A shielded port for a plug-in module needs a ground contact along the front edge of its roof, and the same one along its floor. It must touch the panel outside and the module inside, all across the width.

- Edge: sheet 0.25 mm thick, port 22.88 mm wide.
- Panel: its cut-out's edge lies 0.45 mm off the sheet's outer face, about 4.4 mm behind the front edge.
- Module: slides past the inner face at 0 to 0.3 mm, 100 times.
- Sheet: three slots, 2.4 mm wide and 0.5 mm long, begin 10.1 mm behind the edge, at the middle and 8.8 mm to each side. They are there to hold your part.

The air is −40 to +85 °C. Two go in each cage, so 400,000 a year.

One piece of phosphor bronze foil, 0.05 thick and nickel plated, is hemmed over the edge and serves both faces. At 400,000 a year it comes from a high-speed die.

Outside are eight fingers, free at their tips so that they can slide as they flatten. They stand 0.77 off the sheet, so the panel at 0.45 presses them by 0.32. As a beam over 5.2 with a fixed root that is 10.3Etδ/L² = 10.3 × 110,000 × 0.05 × 0.32/27 ≈ 670 MPa. Spring-hard phosphor bronze yields at some 600 to 750, so the foil must be of that temper, and the fingers may still set a little.

Inside are eight arches, 0.5 high, which as formed have 0.2 of squeeze when the module is 0.3 away. They will not keep all of it: a module at 0 flattens them by 0.45, and as beams over 5.6 with both ends fixed that is 12Etδ/L² = 12 × 110,000 × 0.05 × 0.45/31.4 ≈ 950 MPa, past yield, so they take a set. They are joined at both ends, so no free tip can catch the module. The slits are 0.15 wide.

Three tabs, 2.1 wide, pass the slots and fold forward on the far face. A pressed arch grows longer, and the tabs have about 0.3 to slide back in their slots. Set and life over 100 cycles are to be tested.

The model, in CadQuery:

```python
"""Wide spring."""

import cadquery as cq

T = 0.25
PLAY = 0.15  # round a tab in its window
FOIL = 0.05  # thin enough for the fingers to spring back
SLIT = 0.15
SKIN = (T + FOIL) / 2
HOOK_Y = 10.1
HOOK_W = 2.4
OUTER = [(0, SKIN), (1.8, SKIN), (4.4, SKIN + 0.9), (7, SKIN)]
INNER = [(0, -SKIN), (1.3, -SKIN), (4.1, -SKIN - 0.5), (6.9, -SKIN), (HOOK_Y + SKIN, -SKIN), (HOOK_Y + SKIN, SKIN), (8.7, SKIN)]
OUTER_R, INNER_R = [0.3, 3], [0.3, 3, 0.3, 2 * FOIL, 2 * FOIL]
INNER_SLIT, BAND_END, SPRING_TAB_W = (1.7, 6.4), 8, HOOK_W - 2 * PLAY
WIDE = {"width": 22.2, "fingers": 8, "pitch": 2.85, "hooks": (-8.8, 0, 8.8)}


def strip(plane, path, width, thick, radii):
    """A bent strip with its middle line on the plane, half its width to each side."""
    points = [cq.Vector(*p) for p in path]
    ways = [(b - a).normalized() for a, b in zip(points, points[1:])]
    normals = [cq.Vector(-w.y, w.x) for w in ways]
    h = thick / 2

    # start, middle and end of each bend's arc, on the left and on the right
    left, right = [], []
    for i, r in enumerate(radii):
        corner, u, v = points[i + 1], ways[i], ways[i + 1]
        mid_r = r + h
        turn = 1 if u.cross(v).z > 0 else -1
        setback = mid_r * abs(u.cross(v).z) / (1 + u.dot(v))
        center = corner - u * setback + normals[i] * (turn * mid_r)
        out = (corner - center).normalized()
        for side, d in ((left, h), (right, -h)):
            side.append((
                corner - u * setback + normals[i] * d,
                center + out * (mid_r - turn * d),
                corner + v * setback + normals[i + 1] * d,
            ))

    outline = cq.Workplane(plane).moveTo(*(points[0] + normals[0] * h).toTuple()[:2])
    for start, middle, end in left:
        outline = outline.lineTo(start.x, start.y).threePointArc((middle.x, middle.y), (end.x, end.y))
    for tip in (points[-1] + normals[-1] * h, points[-1] - normals[-1] * h):
        outline = outline.lineTo(tip.x, tip.y)
    for end, middle, start in reversed(right):
        outline = outline.lineTo(start.x, start.y).threePointArc((middle.x, middle.y), (end.x, end.y))
    tip = points[0] - normals[0] * h
    return outline.lineTo(tip.x, tip.y).close().extrude(width / 2, both=True)


def slits(fingers, pitch):
    return [(i - fingers / 2) * pitch for i in range(1, fingers)]


def emi_spring(width, fingers, pitch, hooks, inner=INNER):
    """A foil hemmed over the mouth's edge: free fingers outside (+z), arches and tabs inside."""
    spring = strip("YZ", inner, width, FOIL, INNER_R[:len(inner) - 2])
    middle = BAND_END + HOOK_Y / 2
    tabs = (
        cq.Workplane("XY")
        .pushPoints([(x, middle) for x in hooks])
        .rect(SPRING_TAB_W, HOOK_Y)
        .extrude(2, both=True)
    )
    beyond = cq.Workplane("XY").center(0, middle).rect(width, HOOK_Y).extrude(2, both=True).cut(tabs)
    spring = spring.cut(beyond)

    r_out, r_in = SKIN + FOIL / 2, SKIN - FOIL / 2
    hem = (
        cq.Workplane("YZ")
        .moveTo(0, r_out)
        .threePointArc((-r_out, 0), (0, -r_out))
        .lineTo(0, -r_in)
        .threePointArc((-r_in, 0), (0, r_in))
        .close()
        .extrude(width / 2, both=True)
    )
    spring = spring.union(hem).union(strip("YZ", OUTER, width, FOIL, OUTER_R))

    for start, end, way in ((OUTER[1][0], BAND_END, 2), (*INNER_SLIT, -2)):
        spring = spring.cut(
            cq.Workplane("XY")
            .pushPoints([(x, (start + end) / 2) for x in slits(fingers, pitch)])
            .rect(SLIT, end - start)
            .extrude(way)
        )
    return spring


result = emi_spring(**WIDE)
```
